Each robot has four lead-acid batteries of 10 kg, and each needs a hold-down. That makes 40,000 a year.

The battery is 166 mm long, 125 mm wide and 175 mm high, and any size may be 2 mm over or under. A seat holds its foot across the width only; lengthwise the hold-down must keep it in place. Its terminals stand on top, 63 mm either side of the middle and 42 mm toward one long side, and must stay well clear of any metal.

The chassis offers two M6 threads, 12 mm deep, on the battery's centre line, 101 mm either side of its middle. Their pads are 6 mm above the battery's underside.

A foam pad goes between hold-down and battery, 12 mm thick when free and about 8 mm when squeezed. The empty robot brakes at up to 7 m/s² and jolts over floor joints. Screws go in from above.

The threads lie at the two ends of the battery, so one strip over the top reaches both. It is bent from 2 mm galvanised steel, 30 mm wide, in a progressive die, which suits 40,000 identical pieces.

Running along the centre line, its edge is 15 mm from the middle, while the terminals are 42 mm away.

Braking pushes with only 10 × 7 = 70 N, so strength doesn't set the size. Tolerance does. The strap is 169 mm wide inside, 1 mm more than the longest battery. It stands 177 mm above the pads, where a nominal battery reaches 169 mm. The 8 mm between them is the foam's squeezed thickness, and it stays between 6 and 10 mm over the battery's tolerance, so the foam always presses.

The feet have 7.5 mm holes for the M6 screws, because a strip with four bends never lands exactly.

The part in build123d (millimetres):

```python
"""Battery strap. Its feet stand on z = 0, the top of the pads, and x runs along the battery; PAD_Z and BATTERY_Z are heights above the floor."""

from build123d import *

PAD_Z = 46
BATTERY = (166, 125, 175)
BATTERY_Z = 40
STRAP_W, STRAP_T, STRAP_FOOT, STRAP_HOLE_X, STRAP_PAD = 30, 2, 24, 101, (150, 12, 8)  # the pad's length, and its thickness free and squeezed
BATTERY_TOLERANCE = 2  # on each size, which seat, strap and pad take up
BATTERY_TOP_Z = BATTERY_Z + BATTERY[2]
SLACK_HOLE_D = 7.5


def folded(line, thickness, width):
    """A strip bent along a middle line in x and z; the inside radius is one thickness."""
    with BuildPart() as strip:
        with BuildSketch(Plane.XZ):
            with BuildLine():
                FilletPolyline(*line, radius=1.5 * thickness)
            trace(line_width=thickness)
        extrude(amount=width / 2, both=True)
    return strip.part


def hat_line(inside, height, foot, thickness):
    """Middle line of a strip bent over something 2 x inside wide and height high, with a foot on each side."""
    half = [(inside + thickness + foot, thickness / 2), (inside + thickness / 2, thickness / 2), (inside + thickness / 2, height + thickness / 2)]
    return [(-x, z) for x, z in half] + half[::-1]


STRAP_LINE = hat_line((BATTERY[0] + BATTERY_TOLERANCE + 1) / 2, BATTERY_TOP_Z + STRAP_PAD[2] - PAD_Z, STRAP_FOOT, STRAP_T)

with BuildPart() as strap:
    add(folded(STRAP_LINE, STRAP_T, STRAP_W))
    with Locations((STRAP_HOLE_X, 0), (-STRAP_HOLE_X, 0)):
        Cylinder(SLACK_HOLE_D / 2, 10, mode=Mode.SUBTRACT)

result = strap.part
```
